- Two a year, one for each foreleg of a seated cardboard dragon.
- The part closes the leg all round between two flat profiles and forms the foot, which needs three toes.
- Profiles: outer faces 27 mm apart, both with this outline (x to the rear, z up from the table, mm): (-8, 8.3), (2, 18) R15, (24, 28) R11, (22, 48) R29, (2, 85) R22, (18, 103) R25, (43, 113) R21, (63, 93) R39, (81, 57) R6, (61, 34) R60, (39, 8.3) R6.
- The foot is glued to a base whose top is at z = 7.6.
- Load: when the dragon is lifted by its body, the base and what lies on it, about 4 N, hang on four feet and two other supports. Their centre of mass lies about 50 mm to the left of the left feet, so the shares are uneven: about 1.5 N on the left foreleg's foot, with the base taken as stiff.
- Smooth side out; indoors, dry.

The 0.7 mm between the profiles' lower edge and the base settles the thickness: one strip of 0.7 mm card. It also goes round the two 6 mm bends, which 4 mm corrugated board would not do without crushing.

The strip is 27 mm wide, flush with the profiles' outer faces. It is cut flat by laser, then rolled to shape. It starts at the toes, runs up the shin, over the shoulder and down the back, and ends under the sole. One strip leaves no joint in the parts that show.

Two V notches in its front end, 11 mm wide and 8 mm deep, make the three toes. The middle toe ends 1 mm wide and the outer ones 2 mm. The sole stops 8 mm behind the toe tips, clear of the notches. Its flat is about 36 mm long, so 36 x 27 mm of glue holds about 1.5 N at the left foot, a mean of only 0.0015 N/mm².

The part in CadQuery (millimetres):

```python
"""Foreleg band."""

from math import cos, tan
import cadquery as cq

BOARD = 4
LINER = 0.4
PEELED = 0.7
BASE_T = 2 * BOARD - LINER
LEG_W, SOLE = 27, BASE_T + PEELED
FORELEG = [(-8, SOLE), (2, 18, 15), (24, 28, 11), (22, 48, 29), (2, 85, 22), (18, 103, 25), (43, 113, 21), (63, 93, 39), (81, 57, 6), (61, 34, 60), (39, SOLE, 6), (0, SOLE)]
TOE_PITCH, TOE_L, TOE_TIP = 12, 8, 1


def left(way):
    return cq.Vector(-way.y, way.x)


def course(corners, offset):
    """Points of the lines and arcs through the corners, in order, moved to their left.

    The two ends give one point each, every corner between them the start, middle and end of its arc.
    """
    points = [cq.Vector(*c[:2]) for c in corners]
    ways = [(q - p).normalized() for p, q in zip(points, points[1:])]
    moved = [points[0] + left(ways[0]) * offset]
    for corner, p, a, b in zip(corners[1:-1], points[1:-1], ways, ways[1:]):
        half = a.getAngle(b) / 2
        run, rise = corner[2] * tan(half), corner[2] * (1 / cos(half) - 1)
        moved += [
            p - a * run + left(a) * offset,
            p + (b - a).normalized() * rise + left((a + b).normalized()) * offset,
            p + b * run + left(b) * offset,
        ]
    moved.append(points[-1] + left(ways[-1]) * offset)
    return [(p.x, p.y) for p in moved]


def trace(sketch, points):
    """Draw a course on from its first point."""
    for k in range(1, len(points) - 1, 3):
        start, middle, end = points[k:k + 3]
        sketch = sketch.lineTo(*start).threePointArc(middle, end)
    return sketch.lineTo(*points[-1])


def strip(corners, near, far):
    """The section of a sheet that lies between two offsets to the left of a course."""
    one, other = course(corners, near), course(corners, far)[::-1]
    sketch = trace(cq.Workplane("XZ").moveTo(*one[0]), one)
    return trace(sketch.lineTo(*other[0]), other).close()


part = strip(FORELEG, 0, PEELED).extrude(LEG_W / 2, both=True)

toe = cq.Vector(*FORELEG[0])
heading = (cq.Vector(*FORELEG[1][:2]) - toe).normalized()
instep = cq.Plane(origin=(toe.x, 0, toe.y), xDir=(heading.x, 0, heading.y), normal=(-heading.y, 0, heading.x))
gap = (TOE_PITCH - TOE_TIP) / 2
for y in (-TOE_PITCH / 2, TOE_PITCH / 2):
    part = part.cut(
        cq.Workplane(instep)
        .polyline([(0, y - gap), (TOE_L, y), (0, y + gap)])
        .close()
        .extrude(2 * PEELED, both=True)
    )

result = part
```
